- This piece fixes a sprung camera stabiliser to the belly of a small quadcopter.
- Above: three M3 bosses in a fore-and-aft line, at x = -19.5, 0 and 19.5 mm from the centre, 3 mm proud of the belly.
- Below: four rubber dampers centred at x, y = ±31 mm. Each buttons in by a groove 9 mm across and 2 mm wide; its 15 mm flange stands 2 mm above the plate.
- Load: about 250 g hangs from it in flight. At worst the front pair of dampers pulls with 15 N and the rear pair with 8 N.
- Sharp edges would cut the dampers.
- Outdoors, dry, -10 to 40 °C.
- Needed: 3,000 a year. Every gram counts against flight time.

The dampers' groove settles the thickness at 2 mm, so the question is how little metal can join four corners to a line of three screws. Laser-cut 6061 sheet does it with no tool, and tumbling rounds the eyes so they don't cut the rubber.

Each corner is a 15 mm eye with a 9 mm hole, and hollow arcs of 40 mm radius link the eyes. Two long windows leave a centre rib 9 mm wide for the 3.2 mm screw holes. The rib is worst loaded at the front screw: 15 N × 11.5 mm = 172 N·mm on 6.3 mm of metal beside the hole, about 41 MPa. The strips that join the front eyes to the rib are worse off: each narrows to 3.4 mm between its window's end and the front arc, and half the pair's pull, 7.5 N × 21.6 mm = 162 N·mm, bends it to about 71 MPa. 6061-T6 yields near 240.

Each window also bites into the rib between the screws, narrowing it to 5.5 mm there. The damper flanges stay 1 mm clear of the belly.

CAD program (CadQuery, mm):

```python
"""Top plate."""

import math
import cadquery as cq

DAMPER_PITCH = 62
EYE_D, EYE_HOLE, BAY_R = 15, 9, 40
TOP_T = 2
WINDOW_L, WINDOW_W, WINDOW_AT = 50, 15, 12
RIB_HOLE, RIB_PITCH = 3.2, 19.5  # M3 to the airframe
JOG, JOG_R = [(3.5, -9), (22, -7.5), (14, -1), (3.5, -1)], 1.5  # each window bites into the rib


def polar(r, angle):
    return r * math.cos(math.radians(angle)), r * math.sin(math.radians(angle))


def square(pitch):
    return [(x * pitch / 2, y * pitch / 2) for x, y in ((1, 1), (-1, 1), (-1, -1), (1, -1))]


def star_outline():
    """Four eyes, with a hollow arc from each to the next."""
    half, r = DAMPER_PITCH / 2, EYE_D / 2
    rise = math.sqrt((BAY_R + r) ** 2 - half ** 2)
    dx, dy = polar(r, math.degrees(math.atan2(rise, half)))
    tip = half + r / math.sqrt(2)
    points = [(0, half + rise - BAY_R), (half - dx, half + dy), (tip, tip), (half + dy, half - dx)]
    star = cq.Workplane("XY").moveTo(dx - half, half + dy)
    for _ in range(4):
        bay_mid, bay_end, eye_mid, eye_end = points
        star = star.threePointArc(bay_mid, bay_end).threePointArc(eye_mid, eye_end)
        points = [(y, -x) for x, y in points]  # a quarter turn clockwise
    return star.close()


def windows():
    pair = (
        cq.Workplane("XY")
        .rarray(1, 2 * WINDOW_AT, 1, 2)
        .slot2D(WINDOW_L, WINDOW_W)
        .extrude(TOP_T)
    )
    jog = cq.Workplane("XY").polyline(JOG).close().extrude(TOP_T)
    return pair.union(jog).union(jog.rotate((0, 0, 0), (0, 0, 1), 180))


plate = (
    star_outline()
    .extrude(TOP_T)
    .cut(windows())
    .edges("|Z")
    .filter(lambda e: e.Center().x * e.Center().y < 0 and abs(e.Center().y) < WINDOW_AT / 2)
    .fillet(JOG_R)
)
plate = (
    plate.faces(">Z")
    .workplane(origin=(0, 0, 0))
    .pushPoints(square(DAMPER_PITCH))
    .hole(EYE_HOLE)
)
plate = (
    plate.faces(">Z")
    .workplane(origin=(0, 0, 0))
    .rarray(RIB_PITCH, 1, 3, 1)
    .hole(RIB_HOLE)
)

result = plate
```
